Two oven doors meet in the middle and are held shut by magnets, one for each door. We need the piece that carries the magnets, 150 a year.

Take the magnets' level as the height datum and the line where the doors meet as the centre. The magnets are pots 13 mm in diameter that pull 25 N each. They sit 15 mm to each side of the centre, facing forward, and each is held by an M3 countersunk screw from the front. The screw reaches about 3.6 mm past the magnet's back.

The only support is a 25.4 mm square steel tube running across behind, its front face flush with the back of your part. It lies from 4.6 to 30 mm above the datum, so the magnets hang below it. A roof lip begins at 30 mm. Hot air at up to 250 °C and fat vapour pass here.

The magnets sit lower than their support, so the simplest carrier is a flat plate that covers the tube's front and hangs below it. I cut it by laser from 304, which takes the heat and vapour bare and can be welded to the tube.

The thickness of 3.04 mm comes from the screws. It gives M3 six full turns of thread, so no nuts are needed behind, where the tube leaves little room. The screw tips come through just below the tube.

The plate is 69 x 39 mm. Its top stops 0.5 mm under the roof lip, and its lower edge lies 9.5 mm below the magnets' centres, 3 mm past their rims. Most of the height overlaps the tube, which leaves a long edge to weld. The magnets pull only 4.6 mm below the tube, so 50 N barely bends the plate. Corners are rounded to 2 mm for the cleaning cloth.

CAD program (CadQuery, mm):

```python
"""Catch plate."""

import cadquery as cq

PLATE = 3.04
HEIGHT = 1930
SKIRT = 53
EAVE_Z = HEIGHT - SKIRT
COVER_GAP = 0.5
MAGNET_SPAN = 30
MAGNET_Z = 1847
CATCH_PLATE = (69, 39)

result = (
    cq.Workplane("XZ")
    .center(0, EAVE_Z - COVER_GAP - CATCH_PLATE[1] / 2 - MAGNET_Z)
    .rect(*CATCH_PLATE)
    .extrude(-PLATE)
    .edges("|Y")
    .fillet(2)
    .faces("<Y")
    .workplane(origin=(0, 0, 0))
    .pushPoints([(-MAGNET_SPAN / 2, 0), (MAGNET_SPAN / 2, 0)])
    .hole(3)  # M3
)
```
